This tube is the lower half of a 10 kV post and houses its varistors. Distances are from the end nearer the conductor.
- Steel electrode: M39 x 3 thread to 18 mm, then a 35.7 mm spigot to 39 mm.
- Springs 35.5 mm across and varistors 34 mm across fill the space from 39 to 135 mm; the varistors stand from 47 to 127.
- Screw plug: M39 x 3, from 137 to 162 mm, 2 mm either way.
- The base fitting encloses the tube from 96 mm on. Its floor is at 164 mm and moves with the plug.
- Outside diameter 53 mm at most, for the rubber moulded round it.
- The conductor pulls 4 kN sideways, 121 mm before the datum.
- A failed stack must vent sideways while the fragments stay in.
- It must insulate. 20,000 a year.

Wound glass-epoxy insulates, and its crossed fibres hold both bending and burst pressure. A 36 mm bore lets the springs slide with 0.25 mm round them and leaves 1 mm round the varistors. Outside it is 52 mm.

Two vents are milled from outside, 32 x 6 mm, centred at 64 mm. There they face the varistors and stay clear of the steel fitting that starts at 96. They stop 1 mm short of the bore. That skin keeps the moulded rubber out and bursts first in a failure. The vents are also the weakest section: about 800 Nm on 9,000 mm³ is 90 MPa.

The length is 160 mm, so the fitting's floor can come 2 mm nearer without touching. The tube is sawn from ground stock. Both ends are threaded M39 x 3, a pitch that suits the laminate, with short reliefs at the mouths.

CAD program (build123d, mm):

```python
"""Stack sleeve."""

from build123d import *

LEAD_IN = 0.5
THREAD_D = 39
SLEEVE_D, SLEEVE_BORE, SLEEVE_L = 52, 36, 160  # at 4 kN across the head: 90 MPa, and 0.4 degrees of bend along the stack
SLEEVE_THREADS, SLEEVE_RELIEFS, RELIEF_D = (22, 26), (5, 1), 39.4  # depths at the electrode's end and the plug's
VENT_W, VENT_L, VENT_AT, VENT_SKIN = 6, 32, 64, 1  # two grooves; their skin keeps the rubber out, and bursts if the stack fails
ON_FLOOR = (Align.CENTER, Align.CENTER, Align.MIN)


def radial_planes(d, count, z):
    """Evenly round a cylinder's skin, facing outward."""
    return [Plane(Rot(Z=360 * k / count) * Pos(d / 2, 0, z) * Rot(Y=90)) for k in range(count)]


with BuildPart() as sleeve:
    Cylinder(SLEEVE_D / 2, SLEEVE_L, align=ON_FLOOR)
    chamfer(sleeve.edges().filter_by(GeomType.CIRCLE), LEAD_IN)
    Hole(SLEEVE_BORE / 2)
    for z, thread, relief in zip((0, SLEEVE_L), SLEEVE_THREADS, SLEEVE_RELIEFS):
        with Locations((0, 0, z)):
            Cylinder(THREAD_D / 2, 2 * thread, mode=Mode.SUBTRACT)
            Cylinder(RELIEF_D / 2, 2 * relief, mode=Mode.SUBTRACT)
    with BuildSketch(*radial_planes(SLEEVE_BORE + 2 * VENT_SKIN, 2, VENT_AT)):
        SlotOverall(VENT_L, VENT_W)
    extrude(amount=SLEEVE_D / 2, mode=Mode.SUBTRACT)

result = sleeve.part
```
